- Front, floor and rear of a 1U rack power unit; carries everything inside. 4,000 a year.
- Datum: x from the middle, y from the front face, z from the underside. Body 444 x 203.2 x 42.9 mm.
- Front: module x -203 to -57.2, up to z 39.6. Breakers at x -4 and 58, z 21: M3 holes 42.2 x 19.05 apart, 14 mm handle collar 7 left, 9.5 down. M5 earth screw (-211.3, 26).
- C13 bodies, z 1.2-39.2: 48.2 wide at x 153.5 (front) and 133.6 (rear); 96.2 wide at 51.2 (rear). They hold on at their ends.
- C19 bodies, rear: 42.4 wide, z 5.1-33.7, centres x -30.1, then every -51.
- M25 gland, rear: (187.5, 21.5).
- M3 side-plate screws, both walls: x ±215.5, z 6.5/36.4.
- Floor: boards, terminals, M5 earth stud (186, 125), cradle screws (-211.8/-48.5, 44).
- Cover screws: (-45/90, 22), (-90/51, 196.7).
- Any plug: 100 N pull. Indoors.

Plug pulls land on the walls, so I fold front, floor and rear from one sheet and leave no joint between them. It is 1 mm DC01 steel, turret-punched, folded on a brake and powder-coated.

The C13 bodies nearly fill the height, so their windows run through the floor's bend. Slots along the rear lip's bend keep the strip above them flat. Between the rear C13 bodies only 9.6 mm of web remains, and it takes their end pulls at half height. A rib 28 mm long, pressed 1.5 mm inward, makes it about five times as stiff as flat sheet.

Lips at front and rear carry the cover. The front one steps down first, so that the cover lies flush. Their M3 threads sit in collars that add 1.1 mm to the sheet, four turns in all. Countersinks for the wall and cradle screws go 0.7 mm deep and leave a 0.3 mm land.

The part in build123d (millimetres):

```python
"""Chassis."""

from types import SimpleNamespace
from build123d import *

DEPTH = 203.2
HEIGHT = 42.9
BODY = 444
HALF, MID = BODY / 2, HEIGHT / 2
SHEET = 1
EAR_T = 2
BEND_R = 1
CASE_R = 0.5
EDGE_BREAK = 0.2  # on the cut edges of chassis and cover that a hand meets, brushed before the coat
JOGGLE = (8.5, 14)
FRONT_LIP = 28
REAR_LIP = 13
NOTCH, LINTEL_Z = 2, 39.6  # tall windows run through the floor's bend
MULLION_RIB = 28  # length of the ribs in the narrow webs that the C13 blocks' lugs pull on
CORNER_X, CORNER_Z = 215.5, (6.5, HEIGHT - 6.5)
LIP_SCREWS = [(-45, 22), (90, 22), (-90, DEPTH - 6.5), (51, DEPTH - 6.5)]  # the last lies between two wells
SINK_D, SINK_HOLE, COLLAR = 5.6, 4.2, 1.1  # M3 undercut flat heads in tapped collars
EARTH_SCREW = (-211.3, 26)
GLAND_X = 187.5
GLAND_HOLE = 25.2
CHAMBER = 5.9
C13_PITCH, C13_Z, C19_PITCH, C19_Z = 24, 23.1, 51, 19.4
FRONT_PAIR_X, REAR_PAIR_X, REAR_FOUR_X, C19_X = 153.5, 133.6, 51.2, -33
PLAY = 0.15
SPADE_PITCH = 12
BREAKER_X = (-4, 58)
BREAKER_Z = 21
BREAKER_HOLES = 42.2
POLE = 19.05
HANDLE_X = -7
HANDLE_HOLE = 14.4
MODULE_X = (-203, -57.2)
SEAM = 0.25
FOOT_Y = (34, 54)
FOOT_SCREW = 8
RIB = (7, 1.5)
RIB_R = 0.7
RIB_H = 1.5
CRADLE_X = (MODULE_X[0] - SEAM - SHEET / 2, MODULE_X[1] + SEAM + SHEET / 2)
FEET = [(CRADLE_X[0] - FOOT_SCREW, sum(FOOT_Y) / 2), (CRADLE_X[1] + FOOT_SCREW, sum(FOOT_Y) / 2)]
STANDOFF_D = 4.2
CLINCH_HOLE = 5.4
METER_AT = (-75, 92)
METER_HOLES = [(x, y) for x in (-65, 0, 35) for y in (-25, 25)]
SUPPLY_AT, SUPPLY_HOLES = (-180, 92), [(x, y) for x in (-24, 24) for y in (-14, 14)]
STRIP_AT = (125, 108)
STRIP_PITCH = 13
STUD_AT = (186, 125)
FUSES_AT = (75, 112)
FUSE_HOLES = [(0, -15), (0, 15)]
CLIPS = [(0, 120, 0), (45, 100, 180), (172, 90, 90)]
BOARD_STANDOFFS = [(a + x, b + y) for (a, b), holes in ((METER_AT, METER_HOLES), (SUPPLY_AT, SUPPLY_HOLES)) for x, y in holes]
STANDOFFS = BOARD_STANDOFFS + [(FUSES_AT[0] + x, FUSES_AT[1] + y) for x, y in FUSE_HOLES] + [(x, y) for x, y, _ in CLIPS]
STRIP_HOLES = [(STRIP_AT[0] + s * STRIP_PITCH / 2, STRIP_AT[1]) for s in (-1, 1)]
UP, CUT = (Align.CENTER, Align.CENTER, Align.MIN), Mode.SUBTRACT


def about(middle, size):
    return middle - size / 2, middle + size / 2


def grown(limits, by):
    return limits[0] - by, limits[1] + by


def slab(x, y, z, mode=Mode.ADD):
    """A box between pairs of limits."""
    with Locations((sum(x) / 2, sum(y) / 2, sum(z) / 2)):
        Box(abs(x[1] - x[0]), abs(y[1] - y[0]), abs(z[1] - z[0]), mode=mode)


def rod(d, z, places=((0, 0),), mode=Mode.ADD):
    """Cylinders along z."""
    with Locations(*[(x, y, min(z)) for x, y in places]):
        Cylinder(d / 2, abs(z[1] - z[0]), align=UP, mode=mode)


def patch(x, y, radius=0.4):
    with BuildSketch() as sketch, Locations((sum(x) / 2, sum(y) / 2)):
        RectangleRounded(abs(x[1] - x[0]), abs(y[1] - y[0]), radius)
    return sketch.sketch


def folded(points, thickness, radius=BEND_R):
    """The section of a bent sheet, from its middle line."""
    with BuildSketch() as section:
        with BuildLine():
            FilletPolyline(*points, radius=radius + thickness / 2)
        trace(line_width=thickness)
    return section.sketch


def sink(places, d=SINK_D, hole=SINK_HOLE, depth=EAR_T):
    with Locations(*places):
        CounterSinkHole(hole / 2, d / 2, depth, 90)


def front(x, z, out=0):
    return Plane((x, -out, z), (1, 0, 0), (0, -1, 0)).location


def rear(x, z, out=0):
    return Plane((x, DEPTH + out, z), (-1, 0, 0), (0, 1, 0)).location


def c13_outline(w, h, bevel, corner):
    with BuildSketch() as outline:
        Rectangle(w, h)
        chamfer(outline.vertices().group_by(Axis.X)[-1], bevel)
        fillet(outline.vertices().filter_by(lambda v: v.X > 0), corner / 3)
        fillet(outline.vertices().group_by(Axis.X)[0], corner)
    return outline.sketch


def c13(count):
    """IEC 60320 C13: boss 23 x 15.8 at its root, pins 14 apart, earth 4 off."""
    seats, length = [C13_PITCH * (i - (count - 1) / 2) for i in range(count)], count * C13_PITCH
    lines = [patch((-6.3, 6.3), about(y, CHAMBER)) & c13_outline(13, 20.6, 4.1, 1.2) for y in (-7, 7)]
    return SimpleNamespace(
        seats=seats, chambers=[*lines, patch((-6.3, 7.1), about(0, CHAMBER))], cores=[], slot=(5.6, 2.5),
        well=c13_outline(21.6, 29.6, 6.3, 5), boss=c13_outline(15.6, 22.8, 4.6, 2.4), grip=Pos(0, -14.8),
        lugs=[Pos(s * (seats[-1] + 10.8), 0) * Rot(0, 0, s * 90) for s in (-1, 1)], pins=[Pos(-2, 7), Pos(-2, -7), Pos(2, 0)],
        spades=about(0, SPADE_PITCH), x=about(0, length + 0.2), y=(-21.9, 16.1), play=0.1 * count,
        flange=(about(0, length + 3.6), (-21.9, 17.4)), frame=(about(0, length + 6.6), (-23.1, 19.1)))


PAIR, FOUR = c13(2), c13(4)
C19 = SimpleNamespace(  # IEC 60320 C19: boss 28 x 20 at its root, pins 13 and 8 apart
    seats=[0], chambers=[patch(x, about(y, CHAMBER)) for x, y in (((-11.7, -2.7), 4), ((2.7, 11.7), 4), ((-3.8, 5.2), -4))],
    cores=[patch(x, about(y, CHAMBER), 0.8) for x, y in (((-1.4, 1.4), 4), ((-11.7, -5.2), -4), ((6.6, 11.7), -4))], slot=(7.4, 2.5),
    well=patch(about(0, 34), about(0, 26), 5.5), boss=patch(about(0, 27.8), about(0, 19.8), 3.5), grip=Pos(-17, 0) * Rot(0, 0, -90),
    lugs=[Rot(0, 0, turn) * Pos(0, -13) for turn in (0, 180)], pins=[Pos(-6.5, 4) * Rot(0, 0, 180), Pos(6.5, 4), Pos(0, -4)],
    spades=[0], x=(-24.1, 18.3), y=about(0, 28.6), play=0.2, flange=((-26.7, 20.1), about(0, 32.6)), frame=((-28.3, 21.7), about(0, 35.8)))
BLOCKS = [(PAIR, front(FRONT_PAIR_X, C13_Z)), (PAIR, rear(REAR_PAIR_X, C13_Z)), (FOUR, rear(REAR_FOUR_X, C13_Z)),
          *[(C19, rear(C19_X - i * C19_PITCH, C19_Z)) for i in range(4)]]


def window_x(kind, at):
    return sorted((at * Pos(end, 0)).position.X for end in grown(kind.x, kind.play))


MULLIONS = [(window_x(*BLOCKS[i])[0] + window_x(*BLOCKS[i + 1])[1]) / 2 for i in (1, 2)]  # on both sides of the four C13


def wall_windows():
    """Each window: its limits in x and z, and whether it is in the front wall. At 0 and HEIGHT it runs through the bend."""
    windows = [(grown(MODULE_X, SEAM), (0, LINTEL_Z), True)]
    for kind, at in BLOCKS:
        x = window_x(kind, at)
        (sill, top), in_front = [at.position.Z + y for y in grown(kind.y, PLAY)], at.position.Y < 1
        windows.append((x, (sill if kind is C19 else 0, top), in_front))
        if kind is not C19 and not in_front:  # a relief slot along the bend keeps the lintel flat; the frame and the cover hide it
            windows.append((x, (HEIGHT - 2 * SHEET - CASE_R, HEIGHT), False))
    return windows


LIP_Z, SKIN = HEIGHT - 1.5 * SHEET, SHEET / 2
CHASSIS_LINE = [(FRONT_LIP, LIP_Z), (JOGGLE[1], LIP_Z), (JOGGLE[0], HEIGHT - SKIN), (SKIN, HEIGHT - SKIN), (SKIN, SKIN),
                (DEPTH - SKIN, SKIN), (DEPTH - SKIN, LIP_Z), (DEPTH - REAR_LIP, LIP_Z)]
CORNERS = [(s * CORNER_X, z) for s in (-1, 1) for z in CORNER_Z]
FRONT_HOLES = [(5.5, *EARTH_SCREW), *[(HANDLE_HOLE, x + HANDLE_X, BREAKER_Z - POLE / 2) for x in BREAKER_X],
               *[(3.4, x + a, z) for x in BREAKER_X for a in about(0, BREAKER_HOLES) for z in about(BREAKER_Z, POLE)]]
FLOOR_HOLES = [(5, *STUD_AT), *[(STANDOFF_D, *p) for p in STANDOFFS], *[(CLINCH_HOLE, *p) for p in STRIP_HOLES]]
CORNER_SEATS = [wall(x, z) for wall in (front, rear) for x, z in CORNERS]
FOOT_SEATS = [Pos(*p) * Rot(180, 0, 0) for p in FEET]


def emboss(length, places):
    """Ribs that rise along z from a sheet's middle plane."""
    with BuildPart() as rib:
        with BuildSketch():
            RectangleRounded(length + 2 * RIB_H, RIB[1] + 2 * RIB_H, RIB_R + RIB_H)
        extrude(amount=RIB_H, taper=45)
    with Locations(*places):
        add(Pos(0, 0, SKIN) * rib.part)
        add(Pos(0, 0, -SKIN) * rib.part, mode=CUT)


with BuildPart() as chassis:
    with BuildSketch(Plane.YZ):
        add(folded(CHASSIS_LINE, SHEET, CASE_R))
    extrude(amount=HALF, both=True)
    chamfer([edge for end in chassis.faces().filter_by(Axis.X) for edge in end.edges()], EDGE_BREAK)
    for x, z, in_front in wall_windows():
        slab(x, about(0 if in_front else DEPTH, 2 * NOTCH), z, CUT)
    for d, x, z in FRONT_HOLES:
        with Locations(front(x, z)):
            Hole(d / 2, SHEET)
    emboss(MULLION_RIB, [front(x, MID, SKIN - DEPTH) * Rot(0, 0, 90) for x in MULLIONS])
    with Locations(rear(GLAND_X, MID)):
        Hole(GLAND_HOLE / 2, SHEET)
    for d, x, y in FLOOR_HOLES:
        rod(d, (0, SHEET), [(x, y)], CUT)
    sink(CORNER_SEATS + FOOT_SEATS)
    rod(3 + SHEET, (LIP_Z - SKIN - COLLAR, LIP_Z), LIP_SCREWS)
    rod(3, (MID, HEIGHT), LIP_SCREWS, CUT)

result = chassis.part
```
